- Guides the rotor of a small outrunner motor at about 28,000 rpm. The rotor's torque goes straight to the propeller, not through this part.
- Datum: motor axis, z = 0 at the motor's seat, z upward.
- Two bearings of 4 mm bore, at z = 1.8 to 5.8 and 7 to 11. Their inner rings are 5.6 mm across. The rotor must slide out for service.
- Rotor hub: underside at z = 12.8, with a 3.00 mm bore up to z = 20.1. The wall is thick up to about z = 16; above, it is a 5 mm stud under tension.
- Below: an M2.5 × 5 screw with a 0.5 mm washer, seated at z = 1, keeps the rotor in. A 4 × 1 mm O-ring round the journal, squeezed to 0.8 mm between the washer and the lower bearing, takes up the end play.
- Load: 8.5 N of upward thrust; knocks from the propeller in crashes.
- 8,000 a year.

The journal slides in its bearings, so it must be hard and true: 420 stainless steel, turned, hardened and ground to 3.99 mm.

A 5.4 mm collar fills the space from the upper bearing to the hub. It carries downward loads and stops the press fit at the right depth. Being smaller than the 5.6 mm inner ring, it touches nothing that stands still.

Above the collar, 3 mm of the pin is 3.01 mm across and is pressed into the thick part of the hub. The rest, up to z = 19.3, is 2.98 mm and is bonded. It stiffens the stud against knocks without stretching its thin wall.

The lower end is tapped M2.5 with 5.5 mm of full thread for 4.5 mm of screw. This leaves 0.75 mm of wall under the journal, which is ample for 8.5 N of thrust.

CAD program (CadQuery, mm):

```python
"""Shaft. Its collar stands on the upper bearing and stops the press fit in the bell"""

import cadquery as cq

BEARING_BORE = 4
BASE_H = 11
BELL_FLOOR = 12.8
PIN_D = 3.01
PRESS_L = 3
PILOT_D, PIN_L = 2.98, 6.5  # its end is bonded in the stud, which it stiffens without stretching it
SHAFT_Z, COLLAR_D, JOURNAL_D = 1, 5.4, BEARING_BORE - 0.01  # a sliding fit in the bearings
SHAFT_SCREW_D, SHAFT_THREAD = 2.5, 5.5


def turned(profile):
    """A solid of revolution about z from (radius, z) corners."""
    return cq.Workplane("XZ").polyline(profile).close().revolve(360, (0, 0, 0), (0, 1, 0))


def tapped_hole(d, pitch, thread):
    """Downward from z = 0: the thread, four pitches of core hole and the drill's point."""
    core, deep = (d - pitch) / 2, thread + 4 * pitch
    return turned([(0, 0), (d / 2, 0), (d / 2, -thread), (core, -thread), (core, -deep), (0, -deep - 0.6 * core)])


journal, pin, pilot, step, top = JOURNAL_D / 2, PIN_D / 2, PILOT_D / 2, BELL_FLOOR + PRESS_L, BELL_FLOOR + PIN_L
shaft = turned([(0, SHAFT_Z), (journal - 0.2, SHAFT_Z), (journal, SHAFT_Z + 0.2), (journal, BASE_H), (COLLAR_D / 2, BASE_H), (COLLAR_D / 2, BELL_FLOOR),
                (pin, BELL_FLOOR), (pin, step), (pilot, step), (pilot, top - 0.4), (pilot - 0.3, top), (0, top)])
screw_hole = tapped_hole(SHAFT_SCREW_D, 0.45, SHAFT_THREAD).rotate((0, 0, 0), (1, 0, 0), 180).translate((0, 0, SHAFT_Z))

result = shaft.cut(screw_hole)
```
